- Carries one of three magnet rows on a servo motor's shaft and closes the flux between the magnets.
- Datum: shaft axis and one end face.
- Shaft seat: 13.97 diameter. A dowel 2 across stands out of it to 8.2 from the axis, halfway along the core, and sets the row's angle within half a degree. The core slides on from one end.
- Eight arc magnets, 25 long, each spanning 40°, with an inner radius of 12.03 including 0.03 of adhesive. One is centred over the dowel.
- Rows follow each other at 25.4.
- Torque: 1.27 Nm peak per core, at up to 3,750 rpm.
- Needed: 9,000 a year.

Nothing on this core changes along its length except the end chamfers, so iron powder pressed along the axis and sintered gives ribs and keyway without cutting. Only the 14 mm bore is ground.

The keyway is 2.1 mm wide and reaches 8.5 mm from the axis, so the core slides over the dowel. Its 0.05 mm of play each way is about 0.4° at that radius. It lies under the middle of a magnet and leaves 3.5 mm of iron above.

Adhesive takes the torque: 1.27 Nm on the bore is 181 N over about 1,000 mm², or 0.18 MPa. Eight ribs, 0.9 mm wide and 0.5 mm high, stand in the 1.05 mm gaps between magnets and place them for bonding. The length of 25.4 mm leaves 0.4 mm between magnet rows.

The model, in build123d:

```python
"""Rotor core. One magnet stack's iron, with a low rib between each two magnets and a keyway under the middle of one."""

from build123d import *

CORE_PIN_D = 2
KEYWAY_W, KEYWAY_TOP, KEYWAY_R = CORE_PIN_D + 0.1, 8.5, 0.3
CORE_BORE = 14
POLES = 8
CORE_D, CORE_L, RIB_W, RIB_H = 24, 25.4, 0.9, 0.5
CORE_CHAMFER, CORE_LAND = 0.3, 0.15


def half_section(points):
    """A sketch through points (radius, z), to revolve about z."""
    with BuildSketch(Plane.XZ, mode=Mode.PRIVATE) as shape:
        Polygon(*points, align=None)
    return shape.sketch


UP = (Align.CENTER, Align.CENTER, Align.MIN)


def keyway():
    with BuildSketch(mode=Mode.PRIVATE) as shape:
        RectangleRounded(KEYWAY_W, KEYWAY_TOP, KEYWAY_R, align=(Align.CENTER, Align.MIN))
    return shape.sketch


bore, land = CORE_BORE / 2, CORE_BORE / 2 + CORE_LAND
end = [(bore, CORE_CHAMFER), (land, CORE_CHAMFER), (land + CORE_CHAMFER, 0), (CORE_D / 2, 0)]
with BuildPart() as core:
    revolve(half_section(end + [(r, CORE_L - z) for r, z in reversed(end)]), Axis.Z)
    with PolarLocations(CORE_D / 2, POLES, 180 / POLES):
        Box(2 * RIB_H, RIB_W, CORE_L, align=UP)
    extrude(keyway(), CORE_L, mode=Mode.SUBTRACT)

result = core.part
```
